An outdoor charging pedestal is open at the front for a door and at the back for a removable cover. Each opening needs a flat, stiff border. One part must serve both.

Its place is 676 mm wide between the side walls, from 20 to 2245 mm above the ground. Measure x from the middle and z from the ground. A 15 mm wide rain channel is welded on, 6 mm in from the side edges. The cover has M5 screws at x = ±308 and z = 250, 1125 and 2000 mm. While they are out, its 32 kg hang on two hooks, 4 mm thick and 20 mm high over their lips, at x = ±308, resting at z = 2100 mm. At the door, a switch with a 7 mm plunger sits at x = −308, z = 1770 mm, with M3 screws 16 mm above and below. A cable loom is tied near the right edge at z = 1690 mm. 300 a year.

A seal works only against something flat, so I cut the border as one ring from 2 mm DC01 sheet. Four welded strips would pull out of line at the corners. The ring is 676 × 2225 mm and 40 mm wide, with 8 mm radii inside. The rain channel takes the strip from 6 to 21 mm, and screws, hooks and switch share a line 30 mm from the edge.

Both openings get the same part. Every ring has the cover's six 5.5 mm holes and two hook slots, and also the switch's 8 mm hole with its two screw holes and a slot for the loom's tie. A few spare openings cost seconds on the laser and save a second part number.

The hook slots are 8 × 24 mm, so a 4 mm hook, 20 mm high with its lip, goes in easily. Half the cover's weight, 160 N, bears on 4 × 2 mm of edge, which is 20 MPa. The ring is welded in and coated with the body.

The part in build123d (millimetres):

```python
"""Charger frame."""

from build123d import *

CLEAR = {3: 3.4, 4: 4.5, 5: 5.5, 6: 6.6, 8: 9, 10: 11, 12: 14, 16: 18, 20: 22}  # clearance holes
BASE_T = 20
TIE_SLOT = (4, 10, 1)
FRAME_T = 2
FRAME_W = 40
TIE_EDGE = 7
CHARGER_W = 680
CHARGER_H = 2245
CHARGER_T = 2
CHARGER_IN = CHARGER_W - 2 * CHARGER_T
PLINTH_T = BASE_T
COVER_X = 308
COVER_SCREWS = [(s * COVER_X, z) for z in (250, 1125, 2000) for s in (-1, 1)]
HOOK_Z = 2100
HOOK_T = 4
HOOK_H = 16
HOOK_LIP = 4
BODY_TIE_Z = 1690
DOOR_SWITCH_X = -308
DOOR_SWITCH_Z = 1770
DOOR_SWITCH_SCREWS = [(0, -16), (0, 16)]
PLUNGER_D = 7


def oblongs(plane, spots, width, height, radius=0):
    with BuildSketch(plane) as outline:
        with Locations(*spots):
            RectangleRounded(width, height, radius) if radius else Rectangle(width, height)
    return outline.sketch


def oblong(plane, width, height, radius=0, at=(0, 0)):
    return oblongs(plane, [at], width, height, radius)


def discs(plane, spots, d):
    with BuildSketch(plane) as outline:
        with Locations(*spots):
            Circle(d / 2)
    return outline.sketch


def ring(plane, width, height, wall, outer_r, inner_r):
    """A rectangular tube's section, a frame or a gasket."""
    with BuildSketch(plane) as section:
        RectangleRounded(width, height, outer_r) if outer_r else Rectangle(width, height)
        RectangleRounded(width - 2 * wall, height - 2 * wall, inner_r, mode=Mode.SUBTRACT)
    return section.sketch


def pocket(outline, depth):
    """Cuts the outline into the piece that is being built, against its plane's normal."""
    extrude(outline, -depth, mode=Mode.SUBTRACT)


def drill(plane, spots, d, depth):
    pocket(discs(plane, spots, d), depth)


def front(y=0):
    """The plane at y that looks to -y; its axes are x and z."""
    return Plane.XZ.offset(-y)


def door_frame(width, height, holes=(), d=0, tie_z=None, wall=FRAME_W):
    """The flat ring round an opening, about its middle."""
    with BuildPart() as frame:
        extrude(ring(front(), width, height, wall, 0, 8), -FRAME_T)
        if holes:
            drill(front(), holes, d, FRAME_T)
        if tie_z:
            pocket(oblong(front(), *TIE_SLOT, (width / 2 - wall + TIE_EDGE, tie_z)), FRAME_T)
    return frame.part


BODY_Z = (PLINTH_T + CHARGER_H) / 2
BODY_H = CHARGER_H - PLINTH_T

slot = HOOK_H + 2 * HOOK_LIP
with BuildPart() as frame:
    add(door_frame(CHARGER_IN, BODY_H, [(x, z - BODY_Z) for x, z in COVER_SCREWS], CLEAR[5], BODY_TIE_Z - BODY_Z))
    drill(front(), [(DOOR_SWITCH_X, DOOR_SWITCH_Z - BODY_Z)], PLUNGER_D + 1, FRAME_T)
    drill(front(), [(DOOR_SWITCH_X + x, DOOR_SWITCH_Z + z - BODY_Z) for x, z in DOOR_SWITCH_SCREWS], CLEAR[3], FRAME_T)
    pocket(oblongs(front(), [(s * COVER_X, HOOK_Z + slot / 2 - BODY_Z) for s in (-1, 1)], 2 * HOOK_T, slot, 1), FRAME_T)

result = frame.part
```
